At the end of a robot's wrist, a motor drives a flat reducer directly. Your part carries both and closes the wrist. They must share one axis.

Zero is the wrist's end face, 89 × 84 mm, on the common axis; outward is positive.
- Wrist: four M5 threads at (±36, ±33); two 4 mm pins at (±36, 0), standing 5 mm out; the one at +36 is a diamond pin, which bears only across the pins' line.
- Motor, inside the wrist: its face at 0, 30 mm pilot, a seal on its shaft, four M3 screws on 46 mm from inside, the first 45° from the pins' line.
- Reducer: flange seat at +16, 84 mm across, six M3 screws on 74 mm, the first 30° from the pins' line. Its 62 mm body reaches 9 mm back from the seat.

The reducer's grease must not get into the motor. The wrist swings between cheeks 88 mm apart. The load is 23 N m about the axis, plus 300 N acting 240 mm out, in any direction. Quantity: 50 a year.

Motor and reducer have no coupling between them that could take up an error, so their seats decide this part. I mill it from 6061-T6 plate and cut the 62 mm bore and the 30 mm motor pilot in the same set-up.

The base is 89 × 85 mm and 8 mm thick, which leaves 1.5 mm to each cheek. An 83 mm round boss lifts the reducer's seat to 16 mm; outside it, the four M5 heads find room at the corners. They see 300 × 0.24 / (2 × 0.066) = 545 N each. The reducer's bore is 10 mm deep, 1 mm more than its body needs, so the flange always seats. The 6 mm floor left below it takes the motor's screws.

A shallow step round the motor's pilot holds an O-ring against the grease. The motor's own seal closes its shaft, and threadlocker closes its four screw threads, which run through the floor. The pin holes are blind and reamed 0.03 mm over, so both pins enter together. The aluminium stays bare, so the seats keep their size and the motor's earth reaches the wrist.

CAD program (FreeCAD, mm):

```python
"""Wrist plate."""

import math

import FreeCAD as App
import Part
from FreeCAD import Vector

PIN_SLIP = 0.03  # the hole that goes over a pin is reamed this much over
PIN_ROOM = 0.3  # a locating pin is pressed home in a blind hole, and has this much room at its other end
LEAD = 0.6  # lead-in chamfer
PITCH = {3: 0.5, 4: 0.7, 5: 0.8, 6: 1, 8: 1.25, 10: 1.5, 12: 1.75, 16: 2, 9.525: 1.5875}
TAP_DRILL = {3: 2.5, 4: 3.3, 5: 4.2, 6: 5, 8: 6.8, 10: 8.5, 12: 10.2, 9.525: 8}
CLEAR = {3: 3.4, 4: 4.5, 5: 5.5, 6: 6.6, 8: 9, 10: 11, 12: 14, 9.525: 10.5}
SMALL_PIN = 4
SMALL_PIN_OUT = 5


def ring(pcd, count, start=0.0, centre=(0, 0)):
    turns = [math.radians(start + 360 * k / count) for k in range(count)]
    return [(centre[0] + pcd / 2 * math.cos(t), centre[1] + pcd / 2 * math.sin(t)) for t in turns]


def grid(w, h, centre=(0, 0)):
    return [(centre[0] + i * w / 2, centre[1] + j * h / 2) for i, j in ((-1, -1), (1, -1), (1, 1), (-1, 1))]


CENTRE = [(0, 0)]
# strain wave reducer, flat unit size 17, 50 to 1, 11 N m, peak 23 N m
R6_FLANGE_D = 84
R6_BOLTS = (74, 6, 3)
R6_BODY_D = 62
R6_BACK = -9
O_RINGS = {"J2": (95, 2), "J6": (30, 1.5)}  # round the pilot of a motor that faces a reducer's grease
O_RING_SEAT = (1.35, 0.75)  # width and depth, in cords
# AC servo motor 100 W 200 V, 0.32 N m, 24 V brake, absolute encoder, thermal protector, shaft seal, leads
M100_PCD = 46
M100_SCREW = 3
M100_PILOT = 30


def bolt_ring(bolts, centre=(0, 0)):
    return ring(bolts[0], bolts[1], 180 / bolts[1], centre)


def o_ring_seat(name, z, way):
    bore, cord = O_RINGS[name]
    return ("bore", z, way, CENTRE, round(bore + 2 * O_RING_SEAT[0] * cord, 1), O_RING_SEAT[1] * cord)


WRIST_Z = 42
WRIST_W = 89
WRIST_PLATE_T, WRIST_BOSS, WRIST_SCREWS = 8, 8, grid(72, 66)
WRIST_PINS = [(-36, 0), (36, 0)]


def disc(d, z0, z1, at=(0, 0)):
    """A cylinder along z."""
    return Part.makeCylinder(d / 2, abs(z1 - z0), Vector(at[0], at[1], min(z0, z1)))


def machine(shape, table):
    """Cuts each row of a hole table into the shape. A tapped hole's pilot runs three pitches deeper."""
    for kind, z, way, points, d, depth in table:
        for x, y in points:
            shape = shape.cut(disc(d, z, z - way * depth, (x, y)))
            if kind == "tap":
                shape = shape.cut(disc(TAP_DRILL[d], z, z - way * (depth + 3 * PITCH[d]), (x, y)))
            elif kind == "seat":
                shape = shape.cut(Part.makeCone(d / 2 + LEAD, d / 2, LEAD, Vector(x, y, z), Vector(0, 0, -way)))
    return shape


def rounded(w, h, t, r):
    """A plate on z = 0, centred, with rounded corners."""
    box = Part.makeBox(w, h, t, Vector(-w / 2, -h / 2, 0))
    return box.makeFillet(r, [e for e in box.Edges if e.BoundBox.ZLength > t / 2])


WRIST_PLATE_H = WRIST_PLATE_T + WRIST_BOSS
MOTOR_FACE = WRIST_PLATE_H - 1 + R6_BACK
WRIST_PLATE_HOLES = [  # seats, threads and holes for the reducer, the motor and the wrist
    # kind, z of the mouth, way the mouth faces, points, diameter, depth
    ("seat", WRIST_PLATE_H, 1, CENTRE, R6_BODY_D, 1 - R6_BACK),  # J6 pilot
    ("tap", WRIST_PLATE_H, 1, bolt_ring(R6_BOLTS), R6_BOLTS[2], 8),  # J6 case screws
    ("bore", MOTOR_FACE, 1, CENTRE, M100_PILOT, 7),  # motor pilot
    ("tap", MOTOR_FACE, 1, ring(M100_PCD, 4, 45), M100_SCREW, 7.5),  # motor screws
    ("drill", WRIST_PLATE_T, 1, WRIST_SCREWS, CLEAR[5], WRIST_PLATE_T),  # wrist screws
    ("ream", 0, -1, WRIST_PINS, SMALL_PIN + PIN_SLIP, SMALL_PIN_OUT + PIN_ROOM),  # wrist pins
    o_ring_seat("J6", 0, -1),
]

plate = rounded(WRIST_W, 2 * WRIST_Z + 1, WRIST_PLATE_T, 2)
plate = plate.fuse(disc(R6_FLANGE_D - 1, WRIST_PLATE_T, WRIST_PLATE_H)).removeSplitter()
plate = machine(plate, WRIST_PLATE_HOLES)

result = plate.removeSplitter()
Part.show(result)
```
